- Ends the outward stroke of a telescopic leg strut without a knock.
- It travels with the inner tube, 17 x 15 mm with 3 mm corners, inside an outer tube whose barrelled bore is about 23 x 18 mm.
- Datum: strut axis and the lower face of the plastic slide ring on the inner tube.
- With the strut closed, the fixed guide ring's upper face lies 165 mm below the datum face. The stroke must be at least 155 mm.
- The outer tube has a rib inside its back, 6 mm wide at most, and further down a 7.4 mm slot.
- Load: about 110 g of moving parts arriving at up to 0.6 m/s.
- Traces of grease and sweat.
- 4,000 a year.

The energy is small: 0.5 x 0.11 x 0.6² = 0.02 J. A ring 5 mm long is enough and leaves a stroke of 160 mm. It has roughly 85 mm² of rubber in section. With a modulus of about 5 MPa it gives some 0.7 mm and peaks near 60 N, where two hard plastic rings would knock.

It follows the inner tube with 0.02 mm of clearance and is bonded there, against the slide ring, which backs it up. On the outside it stays 0.4 mm clear of the bore, so that it neither drags during the stroke nor jams when it bulges. The back is open over 7.4 mm to pass the outer tube's rib.

NBR stands up to grease. The ring is pressed in a simple mould parted at its upper face; every wall is straight, so it strips out easily.

The model, in CadQuery:

```python
"""Stop ring. Rubber under the lower slide ring, which ends the outward stroke.

z = 0 is the ring's lower face, 5 mm below the datum face, which its upper face touches; x runs to the strut's back.
"""

import cadquery as cq

ARM_W, ARM_T, ARM_FLAT = 25, 20, 19
TUBE_WALL = 1
SLOT_W = 7.4
INNER = (17, 15)
INNER_R = 3
STOP_RING_L = 5


def plate(size, corner, length, by=0.0):
    return (
        cq.Workplane("XY")
        .rect(size[0] + 2 * by, size[1] + 2 * by)
        .extrude(length)
        .edges("|Z")
        .fillet(corner + by)
    )


def barrelled(length, inset=0.0):
    """The outer tube's section, inset from its outside: two flats, and a barrelled front and back."""
    x, y, crown = ARM_FLAT / 2 - 0.55 * inset, ARM_T / 2 - inset, ARM_W / 2 - inset
    return (
        cq.Workplane("XY")
        .moveTo(-x, -y)
        .lineTo(x, -y)
        .threePointArc((crown, 0), (x, y))
        .lineTo(-x, y)
        .threePointArc((-crown, 0), (-x, -y))
        .close()
        .extrude(length)
        .edges("|Z")
        .fillet(max(2 - inset, 0.6))
    )


slot = cq.Workplane("XY").center(12, 0).rect(14, SLOT_W).extrude(STOP_RING_L)

result = (
    barrelled(STOP_RING_L, TUBE_WALL + 0.4)
    .cut(plate(INNER, INNER_R, STOP_RING_L, 0.02))
    .cut(slot)
)
```
